On our drone a glass-filled nylon cover clamps six arm tubes down into a nylon tub. Three posts at each arm tie cover and tub together: 18 a drone, 36,000 a year, all alike.

Heights are from the underside of the tub's floor. Below it is a hexagonal recess, 11.2 mm over flats and 2.5 mm deep. Above it the post goes up a hole that narrows from as much as 7.7 mm to 6.92 mm, then through a 7.6 mm hole in the cover, whose top face is at 46 mm. One post in three also crosses a tube with 7.2 mm holes.

From above comes an M4 × 12 screw with a captive washer, 12 mm across and 1 mm thick. An arm's lift pulls up to 1 kN on a post. Nylon creeps, so the screw's preload mustn't rest on it. The post has to stay put while the cover is off, and mustn't turn as the screw is tightened.

At 36,000 a year a headed pin is the natural form: 5052 wire, cold-headed, tapped and anodised. The shank is 7 mm, which presses into the 6.92 mm hole by 0.08 mm and stays there when the cover comes off. It passes freely through tube and cover.

The head is a hexagon, 11 mm over flats and 2.5 mm high. It fills the recess flush and keeps the post from turning. It also spreads 1 kN over about 58 mm² of nylon round the widest hole, 17 MPa.

The length settles the creep. I make the shank 45.8 mm, 0.2 mm short of the cover's face. The washer first pulls the cover down by that 0.2 mm, then lands on metal, and the rest of the preload stays in screw and post.

The M4 thread is 13 mm deep in a hole drilled 15 mm; the screw reaches 11 mm. Round the thread 26 mm² remain, so 1 kN gives 39 MPa, well within 5052. The tip is chamfered to find its holes.

The model, in FreeCAD:

```python
"""Root post."""

import math

import FreeCAD as App
import Part
from FreeCAD import Vector

POST_D = 7
POST_HEAD = (11, 2.5)
POST_TAP = 13
POST_DRILL = 15
POST_SHY = 0.2
FLOOR = 16.5
WEB = 2.5
DECK_Z = 27
ROOT_POST_L = DECK_Z - POST_SHY + FLOOR + WEB


def post(length):
    """A hexagon head under z = 0, and a shank that is tapped M4 at its end"""
    r, (flats, high) = POST_D / 2, POST_HEAD
    corner = flats / 2 / math.cos(math.radians(30))
    points = [Vector(corner * math.cos(math.radians(a)), corner * math.sin(math.radians(a)), 0) for a in range(0, 360, 60)]
    head = Part.Face(Part.makePolygon(points + points[:1])).extrude(Vector(0, 0, -high))

    shank = Part.makeCylinder(r, length - 0.8)
    tip = Part.makeCone(r, r - 0.5, 0.8, Vector(0, 0, length - 0.8))
    piece = head.fuse(shank).fuse(tip).removeSplitter()

    tap = Part.makeCylinder(2, POST_TAP, Vector(0, 0, length - POST_TAP))
    drill = Part.makeCylinder(1.65, POST_DRILL, Vector(0, 0, length - POST_DRILL))
    drill_tip = Part.makeCone(0, 1.65, 1, Vector(0, 0, length - POST_DRILL - 1))
    return piece.cut(tap).cut(drill).cut(drill_tip).removeSplitter()


def make_root_post():
    return post(ROOT_POST_L)


result = make_root_post()
Part.show(result)
```
